In a chilli cutter, this piece joins the hopper to the steel body, carries the blade shaft and leads food to the blades. Origin: centre of the body's top edge, x towards the crank, z up.

- Body: 80 mm square with corners cut by 7.5 mm, 0.4 mm wall. A hem narrows its mouth to 76.8 mm down to z −4, except within 11 mm of the middle at +x, where an open slot is 10 wide and 16 deep.
- Shaft: along x at z −11. Its 13 mm journals span x −29.3 to −25.7 and 24.7 to 38.8, the second narrowing inward by 0.5°. The first is a bush, put in from −x, with a 16 mm flange 2 mm thick at its outer end; the second is a sleeve. Blades sweep 42 mm.
- Hopper: foot 63.5 mm square with corners cut by 6 mm, at z 6; its sides lean out 14.8°. Four 11 mm tabs, y ±17 on the x sides, fold outward 2 mm below.
- Comb: legs at y ±28.25, with windows 8.6 × 2.5 mm at x ±18, upper edge z −2.5. From the top of each leg an ear 14 mm wide turns out to y ±37.25 and hangs to z −34.2.
- Loads: up to 209 N on a journal, 192 N down on the comb.
- Lifts off by hand, about 20 N.
- 100,000 a year.

Bearings, funnel and catches meet in one piece, so it is injection moulded in PP, with four slides for the bearing bores, bumps and lugs.

A stepped flange, 82 mm across and 10 mm high, rests on the body. Below it a skirt 21 mm deep and 76.3 mm wide passes the hem with 0.25 mm a side and guides the head. Four bumps catch 0.35 mm under the hem, and the thin steel wall springs to release them.

A funnel leads to a throat 51.5 mm square. Its end walls hang down as cheeks, thickened by pads to about 3.3 mm round the shaft. A third bearing in the skirt supports the crank side: 209 N on 13 × 2.5 mm is 6.4 MPa. That pad runs on to 25 mm below the flange and closes the body's slot.

Four ramped lugs, 0.8 mm proud, carry the comb. The tabs pass through four slots and fold under a 2 mm seat.

The part in FreeCAD (millimetres):

```python
"""Collar."""

import FreeCAD as App
import Part
from FreeCAD import Vector
from math import hypot, radians, sin, sqrt, tan

WALL, DRAFT, ROUND = 2, 0.5, 3  # mouldings: wall, least draft, radius of the upright corners
SHEET, FOLD = 0.4, 1.5  # mirror sheet: thickness, inside radius
PLAY = 0.25  # between a folded shell and a moulding
BODY = 80
BODY_CUT = 7.5
AXIS_DOWN = 11
HEM, HEM_T = 4, 1.6  # the mouth is hemmed inward
COLLAR, COLLAR_CUT, STEPS, RISER, TREAD = 82, 8, 4, 2.5, 2
SKIRT, SKIRT_T, LEAD, LEAD_H = 21, 1.9, 1, 3  # too deep to tilt out of the body; its foot is tapered
EAR_GAP, ARCH = 50, 19.5  # openings in the skirt, for the comb and for the bush
DETENT, DETENT_W, DETENT_Y, DETENT_RAMP = 0.35, 5, 14, 25  # four bumps spring the body's wall out and catch under its hem
SEAT, THROAT, THROAT_Z = 6, 51.5, 3  # hopper seat and throat
CHEEK, APRON = 2.5, 10  # the throat's wall, and how far it hangs at the sides
BOSS, BOSS_W, TONGUE = 1, 20, 25  # pads that lengthen the three bearings; the tongue's closes the slot
LUG, LUG_X, LUG_DOWN, LUG_H = 0.8, 18, 2.5, 2.2  # lugs that carry the comb
LUG_W, LUG_FREE = 8.4, 7.6  # the far pair sets the comb endwise and the near pair is narrower
HOPPER_LOW, HOPPER_TOP, HOPPER_H = 63.5, 102, 73
CUT_LOW, CUT_TOP = 6, 12
TAB_W, TAB_Y, TAB_FOOT = 11, 17, 3  # four tabs folded under the collar
TAB_KINK, TAB_SLOT = 0.6, 1.1  # each is set upright, and its slot lies behind it, out of the food's way
BLADES, PITCH, BLADE_T = 12, 4, 0.6
JOURNAL = 13
END_L = 2.4  # spacer between the last blade and the crank-side journal
FLANGE = 16
SLEEVE_L = 14.1
RUN_PLAY, FLOAT = 0.3, 0.1  # in bearings, and endwise each way


def taper(height, angle=DRAFT):
    return height * tan(radians(angle))


FLARE = (HOPPER_TOP - HOPPER_LOW) / 2 / HOPPER_H
TAB_X = HOPPER_LOW / 2 - SHEET * hypot(1, FLARE) - FLARE * TAB_KINK  # a tab's inner face
SKIRT_W = BODY - 2 * (HEM_T + PLAY)
THROAT_OUT = THROAT + 2 * CHEEK
BLADE_X = [(i - (BLADES - 1) / 2) * PITCH for i in range(BLADES)]
SLEEVE_X = BLADE_X[-1] + BLADE_T / 2 + END_L


def outline(z, points, radius=0):
    """A closed wire at height z, with its corners rounded."""
    corners = [Vector(x, y, z) for x, y in points]
    if not radius:
        return Part.makePolygon(corners + corners[:1])
    arcs = []
    for i, corner in enumerate(corners):
        back = (corners[i - 1] - corner).normalize()
        ahead = (corners[(i + 1) % len(corners)] - corner).normalize()
        half = back.getAngle(ahead) / 2
        middle = (back + ahead).normalize() * (radius / sin(half) - radius)
        reach = radius / tan(half)
        arcs.append((corner + back * reach, corner + middle, corner + ahead * reach))
    edges = []
    for i, arc in enumerate(arcs):
        edges.append(Part.Arc(*arc).toShape())
        edges.append(Part.makeLine(arc[2], arcs[(i + 1) % len(arcs)][0]))
    return Part.Wire(edges)


def loft(wires, ruled=False):
    return Part.makeLoft(wires, True, ruled)


def prism(corners, direction):
    """A flat polygon, extruded."""
    return Part.Face(Part.makePolygon(corners + corners[:1])).extrude(direction)


def octagon(z, width, cut, radius=ROUND):
    a, b = width / 2, width / 2 - cut
    return outline(z, [(a, -b), (a, b), (b, a), (-b, a), (-a, b), (-a, -b), (-b, -a), (b, -a)], radius)


def parallel(z, width, to_width, to_cut, radius=ROUND):
    """An octagon whose eight sides are equally far from those of another."""
    return octagon(z, width, to_cut + (width - to_width) * (1 - sqrt(0.5)), radius)


def round_body(z, width, radius=ROUND):
    return parallel(z, width, BODY, BODY_CUT, radius)


def hopper_at(height):
    """Width and corner cut of the hopper's outside."""
    return HOPPER_LOW + 2 * FLARE * height, CUT_LOW + (CUT_TOP - CUT_LOW) * height / HOPPER_H


def round_hopper(z, height, gap):
    width, cut = hopper_at(height)
    return parallel(z, width + 2 * gap, width, cut, max(FOLD + SHEET + gap, 0.8))


def wedge(*rows):
    """A bump, lug or pad on the +x side, through rectangles (z, x0, x1, width)."""
    return loft([outline(z, [(x0, -width / 2), (x1, -width / 2), (x1, width / 2), (x0, width / 2)])
                 for z, x0, x1, width in rows], ruled=True)


def tapered_block(z, drop, width, depth, radius, inset):
    """A rounded block that hangs from z; its sides move in by inset on the way down."""
    wires = []
    for down, move in ((0, 0), (drop, inset)):
        x, y = width / 2 - move, depth / 2 - move
        wires.append(outline(z - down, [(-x, -y), (x, -y), (x, y), (-x, y)], radius - move))
    return loft(wires)


def trapezoid(width, height, angle=87):
    """Corners of an opening that stands on the skirt's foot."""
    x = width / 2
    x_top = x - height / tan(radians(angle))
    return [(-x, -SKIRT), (x, -SKIRT), (x_top, height - SKIRT), (-x_top, height - SKIRT)]


def collar_throat():
    """A square tube that thins downward; its end walls run on as the cheeks that carry the shaft."""
    y = THROAT / 2
    drop = SKIRT + THROAT_Z
    inset = taper(drop)
    half = [(BOSS_W / 2, -SKIRT), (y - 1.3, -APRON - 3), (y - 1.2, -APRON), (y + 0.5, -APRON),
            (y + 3, 3.5 - APRON), (y + 3, THROAT_Z)]
    points = half + [(-a, b) for a, b in reversed(half)]
    side = prism([Vector(-THROAT, a, b) for a, b in points], Vector(2 * THROAT, 0, 0))
    side = side.makeFillet(5, [e for e in side.Edges
                               if e.BoundBox.XLength > 1 and e.BoundBox.ZMax < 0.1 - SKIRT])
    return (
        tapered_block(THROAT_Z, drop, THROAT_OUT, THROAT_OUT, 1 + CHEEK, inset)
        .fuse(tapered_block(THROAT_Z, drop, THROAT_OUT + 2 * BOSS, BOSS_W, BOSS / 2, inset))
        .cut(tapered_block(THROAT_Z, drop, THROAT, THROAT, 1, -inset))
        .common(side)
    )


def collar_skirt():
    """Guides and holds the head in the body; it closes the slot and carries the shaft beside the crank."""
    inner, tip, hem = SKIRT_W - 2 * SKIRT_T, SKIRT_W - 2 * taper(SKIRT), BODY / 2 - HEM_T
    root, rise = SKIRT_W / 2 - PLAY, 1 / tan(radians(DETENT_RAMP))
    back, wall = inner / 2 + 0.1, BODY / 2 - SHEET - PLAY
    skirt = loft([round_body(0, SKIRT_W), round_body(LEAD_H - SKIRT, tip), round_body(-SKIRT, tip - 2 * LEAD)], ruled=True)
    skirt = skirt.cut(loft([round_body(0, inner, 2), round_body(-SKIRT, inner + 2 * taper(SKIRT), 2)]))
    skirt = skirt.fuse(wedge((0, back, wall, BOSS_W), (-SKIRT, back + 0.2, wall - 0.2, BOSS_W - 0.4), (-TONGUE, back + 0.3, back + 0.9, JOURNAL)))
    skirt = skirt.cut(prism([Vector(x, -BODY, z) for x, z in trapezoid(EAR_GAP, SKIRT)], Vector(0, 2 * BODY, 0)))
    arch = prism([Vector(0, y, z) for y, z in trapezoid(ARCH, SKIRT - AXIS_DOWN + FLANGE / 2 + 0.5)],
                 Vector(-BODY, 0, 0))
    arch = arch.makeFillet(FLANGE / 2, [e for e in arch.Edges
                                        if e.BoundBox.XLength > 1 and e.BoundBox.ZMin > -AXIS_DOWN])
    skirt = skirt.cut(arch)
    profile = [(root - hem, (hem - root) * rise), (root - hem, -HEM), (DETENT, -DETENT * rise - 0.5), (DETENT, -DETENT * rise)]
    detent = prism([Vector(hem + x, -DETENT_W / 2, z - HEM - 0.05) for x, z in profile], Vector(0, DETENT_W, 0))
    for angle in (0, 180):
        for y in (-DETENT_Y, DETENT_Y):
            skirt = skirt.fuse(detent.translated(Vector(0, y, 0)).rotated(Vector(0, 0, 0), Vector(0, 0, 1), angle))
    return skirt


def comb_lugs():
    """Four ramped lugs for the comb's windows, and a stop over each for the top of its leg."""
    x = THROAT_OUT / 2
    lugs = []
    for at, width in ((-LUG_X, LUG_W), (LUG_X, LUG_FREE)):
        lug = wedge((-LUG_DOWN, x - 0.5, x + LUG, width), (-LUG_DOWN - LUG_H, x - 0.5, x - 0.1, width - 0.2))
        stop = wedge((0, x - 0.5, x + LUG, width), (THROAT_Z, x - 0.5, x + LUG + 0.1, width + 0.2))
        for angle in (90, 270):
            for piece in (lug, stop):
                lugs.append(piece.rotated(Vector(0, 0, 0), Vector(0, 0, 1), angle).translated(Vector(at, 0, 0)))
    return lugs


def bearing(way):
    """The bore on the crank's side (1), which narrows inward as the sleeve does, or in the far cheek (-1)."""
    radius, length = (JOURNAL + RUN_PLAY) / 2, BODY / 2 - SLEEVE_X
    slope = taper(1) * (way > 0)
    profile = outline(-AXIS_DOWN, [(SLEEVE_X, 0), (BODY / 2, 0), (BODY / 2, radius + slope * (length - SLEEVE_L)),
                                   (SLEEVE_X, radius - slope * SLEEVE_L)])
    bore = Part.Face(profile).revolve(Vector(0, 0, -AXIS_DOWN), Vector(1, 0, 0), 360)
    return bore.rotated(Vector(0, 0, 0), Vector(0, 0, 1), 90 - 90 * way)


top, roof, inner = STEPS * RISER, SEAT - WALL, SKIRT_W - 2 * SKIRT_T
steps = []
for k in range(STEPS):
    z, width, cut = k * RISER, COLLAR - 2 * k * TREAD, COLLAR_CUT - k / 2
    inset = taper(RISER, 3 if k else 1)
    step = loft([octagon(z, width, cut), parallel(z + RISER, width - 2 * inset, width, cut, ROUND - inset)])
    steps.append(step.makeFillet(1.2, [e for e in step.Edges if e.BoundBox.ZMin > z + RISER / 2]))
collar = steps[0].multiFuse(steps[1:])
collar = collar.cut(loft([round_body(0, inner, 2), round_body(RISER - 0.3, inner - 0.2, 2),
                          octagon(roof, HOPPER_LOW + 2 * TAB_FOOT + 1.5, CUT_LOW, 2)], ruled=True))
# A funnel leads from the hopper's seat to the throat.
collar = collar.fuse(tapered_block(roof + 0.5, CHEEK, HOPPER_LOW, HOPPER_LOW, 7, taper(CHEEK, 55)))
collar = collar.cut(loft([octagon(THROAT_Z - 1, THROAT + 1, 1.5, 1), octagon(THROAT_Z, THROAT + 1, 1.5, 1), round_hopper(SEAT, 0, -1)], ruled=True))
collar = collar.cut(loft([round_hopper(z, z - SEAT, PLAY) for z in (SEAT, top)]))
collar = collar.fuse(collar_throat()).fuse(collar_skirt()).multiFuse(comb_lugs())
slot_x, slot_w = TAB_X - FLOAT + TAB_SLOT / 2, TAB_W + 0.8
for x in (-slot_x, slot_x):
    for y in (-TAB_Y, TAB_Y):
        corner = Vector(x - TAB_SLOT / 2, y - slot_w / 2, roof - 0.5)
        collar = collar.cut(Part.makeBox(TAB_SLOT, slot_w, 2 * WALL, corner))
collar = collar.cut(bearing(1)).cut(bearing(-1))

result = collar.removeSplitter()
Part.show(result)
```
